- Carries one end of a sheet guard that fills the nip of a conveyor's tail pulley. It must travel with the pulley's bearing, 40 mm out and 55 mm in.
- Datum: pulley axis; x toward the bed, y up, z outward from the frame plate's inner face.
- Bearing: a pocket from x = 44 to 60, 37 mm high, centred at z = 20.9. A take-up screw's 11.9 mm pilot enters it along x, with a collar 25.4 mm across and 12 mm long that pushes toward the pulley with 900 N.
- Frame plate: a slot 40 mm high about the axis, from x = −75 to +109.
- Guard, to be welded on: a web at x = 90, from y = 0.8 to −59.5, ending at z = −5.4.
- The pulley's end face is at z = −12.7. Keep 2 mm off the frame plate.
- 300 a year, for this side.

The guard has to follow the bearing, and the take-up collar already presses on that bearing. So the part puts a tongue between them and is clamped by the same 900 N, with no fastener of its own.

It is one piece of 3.42 mm S235, laser-cut with a single square bend. The flat part lies inside the frame plate, 2 mm off it and about 7 mm from the pulley. The tongue turns outward at x = 44 and reaches 40 mm, through the slot into the pocket. Tongue and collar take 15.4 of the pocket's 16 mm.

The tongue is 36 mm wide, which leaves 0.5 mm a side in the pocket and 2 mm in the slot. Its 12.7 mm hole sits on the screw's pilot. Under the collar the pressure is only 900 / 380 = 2.4 MPa.

Behind the tongue the plate slopes down to cover most of the guard's end, to 52 mm below the axis. It runs 7 mm past the guard's web and 6 mm above its top, as a ledge for the weld.

The model, in OpenSCAD:

```openscad
// Near nip carrier. Welded on the nip guard's end. Its tongue reaches through the frame plate into the bearing's pocket, where it sits on the screw's pilot
// and is clamped by its collar: the guard travels with the pulley. The origin lies on the pulley's axis,
// and z = 0 is the flat part's inner face, 5.42 mm inside the frame plate's inner face.

$fn = 96;
eps = 0.01;

GA10 = 3.42;
PLATE_THICK = 9.53;
PLATE_CORNER = 3;
UCT_POCKET = [44, 60];
UCT_POCKET_HEIGHT = 37;
GUIDE_SPACER = 12.7;
TAKEUP_OUT = GA10 + GUIDE_SPACER + PLATE_THICK / 2;  // plane of the take-up, from the frame plate's inner face
NIP_WEB = 90;
CARRIER_PLAY = 2;
CARRIER_RIM = 7;
CARRIER_FOOT = [78, -52];
CARRIER_TONGUE = UCT_POCKET_HEIGHT - 1;
CARRIER_REACH = 40;
CARRIER_HOLE = 12.7;

BEND_ZONE = 2 * GA10;

face = UCT_POCKET[0];
half = CARRIER_TONGUE / 2;
back = NIP_WEB + CARRIER_RIM;
root = face + BEND_ZONE;
neck = face + 2 * BEND_ZONE;

// Points of an arc about c, from angle a0 to a1.
function arc(c, r, a0, a1, n = 24) =
    [for (i = [0:n]) let (a = a0 + (a1 - a0) * i / n) c + r * [cos(a), sin(a)]];

// A square bend up from a sheet on z = 0. Its outer face lies on x = 0, and it runs from y = 0 towards -y.
module flange(length, t, reach) {
    rotate([90, 0, 0])
        linear_extrude(length)
            polygon(concat(
                [[2 * t + eps, 0]],
                [for (i = [0:24]) let (a = 90 * i / 24) [2 * t - 2 * t * sin(a), 2 * t - 2 * t * cos(a)]],
                [[0, reach], [t, reach]],
                [for (i = [0:24]) let (a = 90 * i / 24) [2 * t - t * cos(a), 2 * t - t * sin(a)]],
                [[2 * t + eps, t]]
            ));
}

module blank() {
    polygon(concat(
        [[root, half], [neck, half], [neck + half - CARRIER_RIM, CARRIER_RIM]],
        arc([back - PLATE_CORNER, CARRIER_RIM - PLATE_CORNER], PLATE_CORNER, 90, 0),
        arc([back - PLATE_CORNER, CARRIER_FOOT[1] + PLATE_CORNER], PLATE_CORNER, 0, -90),
        [CARRIER_FOOT, [neck, -half], [root, -half]]
    ));
}

module carrier() {
    difference() {
        union() {
            linear_extrude(GA10) blank();
            translate([face, half, 0]) flange(CARRIER_TONGUE, GA10, CARRIER_REACH);
        }
        translate([face - eps, 0, GA10 + CARRIER_PLAY + TAKEUP_OUT])
            rotate([0, 90, 0])
                cylinder(d = CARRIER_HOLE, h = GA10 + 2 * eps);
    }
}

carrier();
```
